A surge protector disconnects a worn element by letting a sprung lever tear a conductor off a melted solder joint. This part is that moving conductor. Zero is the lever's pivot axis; "out" is measured from the lever's flat face.

- It is fixed to that face by two plastic studs, 1.5 mm thick, 23.2 mm up, 3.2 and 6.6 mm forward.
- The element's tab stands square to the face, 11 mm forward, 7 mm high and centred 23.2 mm up. The solder piece on it is 4 × 5 × 0.3 mm, from 1.65 to 5.65 mm out, and melts at 138 °C.
- A 4 mm² copper braid is welded on behind the studs, over 4 mm of length.
- The cartridge's wall is 6.3 mm out.
- The lever pulls the joint backward with about 6.4 N for years, then swings 18°. At least 3 mm of air must open.
- Surges of 40 kA (8/20 µs), about 20,000 A²s.
- Up to 60 °C around it; 200,000 pieces a year.

The strip must carry the full surge and still be light enough to swing with a plastic lever. Copper, 5 × 0.8 mm, does that. The narrowest place is at the stud holes, 3.4 × 0.8 = 2.7 mm², where a 40 kA surge brings 20,000 × 1.72e-8 / ((2.7e-6)² × 3.45e6) ≈ 14 K.

It is a plain L. The long leg lies flat on the lever, with two 1.6 mm holes for the studs, so that it cannot turn under the pull. Behind them it runs on to 3 mm behind the pivot axis, which leaves 4 mm for welding the braid.

The short leg stands parallel to the element's tab. The bend has an inner radius of one thickness, 0.8 mm, which leaves 4 mm of flat for the solder. Over 4 × 5 mm the pull is 6.4 / 20 = 0.3 MPa. When the solder melts, the leg swings back and up, away from the tab, and opens 6.9 mm.

A progressive die blanks, pierces and bends it in one run. Tin plating helps the solder to wet it.

The part in CadQuery (millimetres):

```python
"""Trip strip.

Origin: 2 mm behind the lever's pivot axis, 23.2 mm above it and 1.35 mm inside
the lever's flat face. Out is -X, forward +Y, up +Z.
"""

import cadquery as cq

PLAY = 0.15
WEB_X = 0.4
TAB_X = -7
TAB_Y = 13
LEVER_X = WEB_X - PLAY
LEVER_T = 1.6
STRIP_W = 5
STRIP_T = 0.8
STRIP_Y = -1
FUSE_T = 0.3
STUD_YS = (5.2, 8.6)
STUD_HOLE = 1.6

# Outer faces of the strip, against the lever and behind the fusible joint
x, y = LEVER_X - LEVER_T, TAB_Y - FUSE_T

strip = (
    cq.Workplane("XY")
    .polyline([
        (x, STRIP_Y),
        (x, y),
        (TAB_X, y),
        (TAB_X, y - STRIP_T),
        (x - STRIP_T, y - STRIP_T),
        (x - STRIP_T, STRIP_Y),
    ])
    .close()
    .extrude(STRIP_W / 2, both=True)
)

# Bend, with the strip's thickness as inner radius
strip = (
    strip.edges("|Z")
    .edges(cq.selectors.NearestToPointSelector((x - STRIP_T, y - STRIP_T, 0)))
    .fillet(STRIP_T)
)
strip = (
    strip.edges("|Z")
    .edges(cq.selectors.NearestToPointSelector((x, y, 0)))
    .fillet(2 * STRIP_T)
)

# Stud holes
studs = (
    cq.Workplane("YZ")
    .pushPoints([(stud_y, 0) for stud_y in STUD_YS])
    .circle(STUD_HOLE / 2)
    .extrude(TAB_X)
)

result = strip.cut(studs)
```
